In a hand-operated dividing head, a worm shaft turns the spindle's wheel. This ring takes the shaft's end thrust whenever the cut or the crank pushes the worm toward the crank side.

- The shaft is nitrided steel, 13.97 mm in diameter. Its thrust collar is 21 mm across.
- The end face of a grey iron hub stands 3 mm from the collar's face. This end face is flat out to 30 mm diameter, but its centre lies 3 mm off the shaft's axis.
- The ring goes on over the crank end of the shaft and leaves about 0.05 mm of end float. A screw at the shaft's other end sets the final float.
- Thrust is 800 N, from 20 N m at the wheel's 25 mm pitch radius.
- The shaft turns by hand in both directions, at about 60 rpm, and is oiled by hand.
- 2,000 are needed a year.

The ring has to carry 800 N between a hard rotating collar and an iron face, with only hand oiling. I turn it from aluminium bronze, which runs well against nitrided steel. Wear then falls mostly on a small ring that can be replaced.

The outside is 22 mm, so the whole 21 mm collar bears on it. The hub's face sits 3 mm off centre and supports a ring of up to 2 × (15 − 3) = 24 mm all round, so 22 mm never overhangs.

The bore is 14.2 mm, 0.23 mm larger than the shaft. The ring carries thrust only and leaves the hub's bore to locate the shaft. The pressure on the collar is 800 / (0.785 × (21² − 14.2²)) = 4.3 MPa, which is low for bronze at hand speed.

It is 2.95 mm long in the 3 mm space, which gives the 0.05 mm of float.

CAD program (CadQuery, mm):

```python
"""Worm spacer."""

import cadquery as cq

RUN = 0.05
SHAFT_D = 14
COLLAR_D = 21
COLLAR_END = 21
HUB_AT = 24

result = (
    cq.Workplane("XY", origin=(0, 0, COLLAR_END))
    .circle((COLLAR_D + 1) / 2)
    .circle((SHAFT_D + 0.2) / 2)
    .extrude(HUB_AT - RUN - COLLAR_END)
)
```
